This is the backbone of a robot's vacuum gripper. It joins the robot's mounting plate, below, to three crossbars above. Distances are from its front end.

- Crossbars sit on plates 50 mm long, centred at 25, 174 and 390 mm. Each plate has four M5 screws, 25 mm apart across and 36 along.
- The mounting plate is centred at 200 mm, with four M5 screws 25 apart across and 104 along.
- Every plate has one key, or two in line, 6 mm wide and 1.2 high, 12.5 mm right of the middle line.
- A fitter must be able to slide all plates along and clamp them anywhere.
- We stock M5 sliding nuts 10.6 mm wide and 5 thick, with the two long edges that face the slot's floor bevelled 1.8 mm at 45°.
- End caps have two pegs, 25 mm apart, for 4.2 mm holes.
- The rear crossbar can pull up with 76 N.
- Dry factory hall; 50 a year.

Plates that clamp anywhere rule out drilled holes, so I use slotted extrusion: stock 50 x 25 profile in 6063-T6, anodised and sawn to length. No die has to be paid for.

Two slots on top and two below, 25 mm apart, match both screw patterns. Their mouths are 6.2 wide for the 6 mm keys. Behind 2.5 mm lips the room is 11.6 wide, and where it narrows towards its floor it clears the nuts' bevels, so the 10.6 nuts slide freely.

The end plates reach from 0 to 415 mm; sawn at 425, the spine carries both fully. The core holes, 4.2 mm and 25 apart, take the caps' pegs.

Bending is small. The rear crossbar stands 138 mm beyond the mounting plate's last screws, so 76 N gives 10.5 N m. Over a section modulus of about 2,500 mm³ that is 4 MPa. A chamber between the two cells takes out metal that this load doesn't need.

CAD program (CadQuery, mm):

```python
"""Spine. It lies along Z with its middle at the origin: the front end is at z = 212.5, X points right and Y up."""

import cadquery as cq

PROFILE, PROFILE_R = 25, 1.5
SLOT, SLOT_LEAD = 6.2, 0.5
LIP, SLOT_ROOM, SLOT_FLOOR, SLOT_DEEP = 2.5, 11.6, 5, 8.7
CORE_HOLE, CORNER_HOLE, CORNER_AT, PROFILE_WALL, DIE_R = 4.2, 3.6, 9, 1.5, 0.4
SPINE_L = 425


def mirrored(half):
    """A closed outline from its right half."""
    return [*half, *[(-x, y) for x, y in reversed(half)]]


def bar(outline, length):
    """A straight bar of the given outline, its middle at z = 0."""
    return cq.Workplane("XY", origin=(0, 0, -length / 2)).polyline(outline).close().extrude(length)


cells = 2
length = SPINE_L

top, middles = PROFILE / 2, [(k - (cells - 1) / 2) * PROFILE for k in range(cells)]
floor, bevel = top - SLOT_DEEP, (SLOT_ROOM - SLOT_FLOOR) / 2

result = cq.Workplane("XY").box(cells * PROFILE, PROFILE, length).edges("|Z").fillet(PROFILE_R)

slot = bar(
    mirrored([
        (SLOT_FLOOR / 2, floor),
        (SLOT_ROOM / 2, floor + bevel),
        (SLOT_ROOM / 2, top - LIP),
        (SLOT / 2, top - LIP),
        (SLOT / 2, top - SLOT_LEAD),
        (SLOT / 2 + SLOT_LEAD, top),
    ]),
    length,
)
for x, angle in [*[(x, a) for x in middles for a in (0, 180)], (middles[0], 90), (middles[-1], -90)]:
    result = result.cut(slot.rotate((0, 0, 0), (0, 0, 1), angle).translate((x, 0, 0)))

# the chamber between the two cells
side = top - SLOT_ROOM / 2 - PROFILE_WALL
quarter = [(SLOT_DEEP, SLOT_FLOOR / 2), (side, SLOT_FLOOR / 2 + SLOT_DEEP - side), (side, top - LIP)]
result = result.cut(bar(mirrored([*[(x, -y) for x, y in reversed(quarter)], *quarter]), length))

# all corners inside the slots and the chamber, but not the slot mouths
inside = cq.selectors.BoxSelector((1 - cells * top, 1 - top, -1), (cells * top - 1, top - 1, 1))
result = result.edges("|Z").edges(inside).fillet(DIE_R)

result = (
    result.faces(">Z").workplane(origin=(0, 0, 0))
    .pushPoints([(x, 0) for x in middles])
    .hole(CORE_HOLE)
    .faces(">Z").workplane(origin=(0, 0, 0))
    .rarray(2 * (middles[-1] + CORNER_AT), 2 * CORNER_AT, 2, 2)
    .hole(CORNER_HOLE)
)
```
